- Covers three button cells in a toy's back. Children must not get at them (IEC 62115): a tool opens it, and the screw stays with it.
- Datum: the screw's axis at the recess floor, seen from outside.
- Recess, 1.5 mm deep: 11.6 mm to each side, from 19.6 up to 2.5 up, then narrowing to a foot 4.0 down that reaches 5.1 left and 3.6 right. Its two top corners are cut off by 1.1 mm at 45°.
- Round the screw the floor is sunk 1.2 mm further, 6.8 mm across.
- Above the recess, 8.6 mm to each side, are two pockets, 4 mm wide, under a 1.3 mm wall. They reach 21.0 up and are free to 2.3 mm below the recess floor. Below each, a slot 3.6 mm wide and 2.3 mm deep runs on through the recess floor, down to 15.6 up.
- Screw: M2 x 6, head 4 mm wide and 1.6 high, shank waisted to 1.5 mm for 3.6 mm below the head. Its nut is in the toy.
- 1 m falls; 100,000 a year.

One screw is enough if the other end hooks in. Two hooks, 3 mm wide and 1.2 mm thick, reach 1.0 mm under the wall above the recess. The door tilts in at the top and closes at the foot.

The screw's hole is 1.7 mm: too small for the M2 thread to drop through, wide enough for the 1.5 mm waist to turn. The screw is driven through it once and then stays. The head sits in a 4.3 mm counterbore as deep as the 1.5 mm plate. A 6.4 mm lug on the inner face puts 1.2 mm of plastic under it.

The outline leaves 0.2 mm all round. Its foot is unequal, so the door goes in one way only. It is injection moulded in ABS, which stands the falls, parted at the inner face and gated on a side edge.

The part in FreeCAD (millimetres):

```python
"""Battery door. . z = 0 is its inner face, and the origin lies on the screw."""

import math

import FreeCAD as App
import Part
from FreeCAD import Vector

DRAFT = 1.0
DOOR_HALF = 11.4
DOOR_TOP = 116.4
DOOR_KNEE = 99.6
DOOR_BOTTOM = 93.2
DOOR_CORNER = 1
DOOR_T = 1.5
DOOR_FOOT = (5, -3.5)  # unequal, so that it goes in one way only
DOOR_SCREW_Z, DOOR_LUG_D, DOOR_LUG = 97, 6.4, 1.2
HOOK_X, HOOK_HALF, HOOK = 8.6, 1.5, 1.2
DOOR_HOLE_D = 1.7


def flipped(outline):
    return [(-p[0], *p[1:]) for p in outline]


def tapered(points, height):
    """Extrude an outline at z = 0 along z, narrowing by the draft on each side."""
    base = Part.makePolygon([Vector(x, y, 0) for x, y in points + points[:1]])
    end = Part.Face(base).makeOffset2D(-abs(height) * math.tan(math.radians(2 * DRAFT)), 2)
    end_wire = end.Wires[0].translated(Vector(0, 0, height))
    return Part.makeLoft([base, end_wire], True, True)


DOOR_SIDE = [(DOOR_HALF - DOOR_CORNER, DOOR_TOP), (DOOR_HALF, DOOR_TOP - DOOR_CORNER), (DOOR_HALF, DOOR_KNEE)]
DOOR = [*DOOR_SIDE, *((x, DOOR_BOTTOM) for x in DOOR_FOOT), *flipped(reversed(DOOR_SIDE))]

door = tapered([(-x, z - DOOR_SCREW_Z) for x, z in DOOR], DOOR_T)

lug_r = DOOR_LUG_D / 2
lug_end_r = lug_r - DOOR_LUG * math.tan(math.radians(2 * DRAFT))
lug = Part.makeCone(lug_r, lug_end_r, DOOR_LUG, Vector(0, 0, 0), Vector(0, 0, -1))

hooks = []
hook_y = DOOR_TOP - DOOR_SCREW_Z
for x in (-HOOK_X, HOOK_X):
    outline = [
        (x - HOOK_HALF, hook_y - HOOK),
        (x + HOOK_HALF, hook_y - HOOK),
        (x + HOOK_HALF, hook_y + HOOK),
        (x - HOOK_HALF, hook_y + HOOK),
    ]
    hooks.append(tapered(outline, -DOOR_LUG))

door = door.multiFuse([lug, *hooks]).removeSplitter()

door = door.cut(Part.makeCylinder(2.15, DOOR_T + 1))
door = door.cut(Part.makeCylinder(DOOR_HOLE_D / 2, DOOR_LUG + DOOR_T + 2, Vector(0, 0, -DOOR_LUG - 1)))

result = door
Part.show(result)
```
